- Fixes the foot of a lamp tube to a base plate and guides a sprung lamp holder.
- Datum: tube axis at the floor of the base's pocket; +x faces the tube's open front.
- Tube: 77 mm bore at nominal size; M4 screws come through its wall at 145° and 215° from +x, 6 mm up. Its lower end is 2 mm up, so that liquid gets out through the 0.5 mm between it and the base.
- Base pocket: bare of anodising, 1.5 mm deep, 76.5 mm across, centred at x = −0.5, with a flat at x = 32.25 and M4 threads at (15, ±24). Drivers reach these from above.
- Lamp holder: 28 mm round shank, sliding vertically at x = 12, with a 31 mm shoulder that must be stopped at the end of its stroke.
- A spring 37 mm across stands around the shank and presses with up to 64 N.
- Disinfectant runs down the tube and must get out. The tube is earthed through this joint.
- Yearly need: 1,600.

All the features lie in one flat disc, so I laser-cut it from 10 mm 6061-T6 plate and finish the fits by milling. The thickness gives the sideways M4 threads metal above and below.

A 76 mm disc also enters a tube whose bore is under size. Centred 0.5 mm behind the tube's axis, it touches the back of the bore, and the two cross screws pull the tube against it there. That makes a firm joint and, with both faces left bare there, an earth contact without a press fit. The disc's underside stays bare too, and carries the earth on into the base's bare pocket. The upper rim has a 0.8 mm chamfer to lead into the tube.

The flat at x = 32 turns the disc the right way in its pocket, with 0.25 mm of play, and leaves 6.5 mm open at the front for liquid.

The guide bore is 28.4 mm, so the shank slides with 0.4 mm to spare while the 31 mm shoulder lands on the top face. The spring stands on that face too, and the heads of the two base screws clear it by about 2 mm.

CAD program (build123d, mm):

```python
"""Lower plug."""

from build123d import *

PITCH = {3: 0.5, 4: 0.7, 5: 0.8, 6: 1, 8: 1.25}  # ISO metric coarse
CORE = {3: 2.5, 4: 3.3, 5: 4.2, 6: 5, 8: 6.8}  # tap drills
CLEAR = {3: 3.4, 4: 4.5, 5: 5.5, 6: 6.6, 8: 9}  # clearance holes
RUN_OUT = 3  # a blind hole is drilled so many pitches past its thread
LEAD_IN = 0.5
TUBE_D = 80
TUBE_WALL = 1.5
PLUG_D = 76  # enters the smallest bore of tube to EN 754, and is screwed against its back
PLUG_X = (PLUG_D - TUBE_D) / 2 + TUBE_WALL
PLUG_T = 10
PLUG_EDGE = 0.8
PLUG_FLAT = 32  # clocks the lower plug in its seat, and drains the tube
PLUG_CORNER = 10
SEAT_SCREWS = [(15, -24), (15, 24)]  # below the tube's open front, where a driver reaches them
CROSS_ANGLES = [145, 215]
CROSS_TAP = 10
CROSS_AT = 6  # from the underside, which bears on the base
LAMP_X = 12
CUP_GUIDE = 28.4


def tapped(d, depth):
    """A blind tapped hole at the current locations."""
    CounterBoreHole(CORE[d] / 2, d / 2, depth, depth + RUN_OUT * PITCH[d])


def plug_outline(flat):
    with BuildSketch() as outline:
        with Locations((PLUG_X, 0)):
            Circle(PLUG_D / 2)
        if flat:
            with Locations((PLUG_FLAT, 0)):
                Rectangle(PLUG_D, PLUG_D, align=(Align.MIN, Align.CENTER), mode=Mode.SUBTRACT)
            fillet(outline.vertices().group_by(Axis.X)[-1], PLUG_CORNER)
    return outline.sketch


def cross_places(r, z):
    """Where the cross screws go in, with +z out of the tube."""
    return [Rot(0, 0, a) * Pos(r, 0, z) * Rot(0, 90, 0) for a in CROSS_ANGLES]


flat = True
bore = CUP_GUIDE
holes = [(CLEAR[4], SEAT_SCREWS)]

with BuildPart() as disc:
    extrude(plug_outline(flat), amount=PLUG_T)
    chamfer(disc.edges().group_by(Axis.Z)[-1], PLUG_EDGE)
    with Locations((LAMP_X, 0, PLUG_T)):
        CounterSinkHole(bore / 2, bore / 2 + LEAD_IN, PLUG_T, 90)
    for d, places in holes:
        with Locations(*places):
            Hole(d / 2)
    with Locations(*cross_places(TUBE_D / 2 - TUBE_WALL, CROSS_AT)):
        tapped(4, CROSS_TAP)

result = disc.part
```
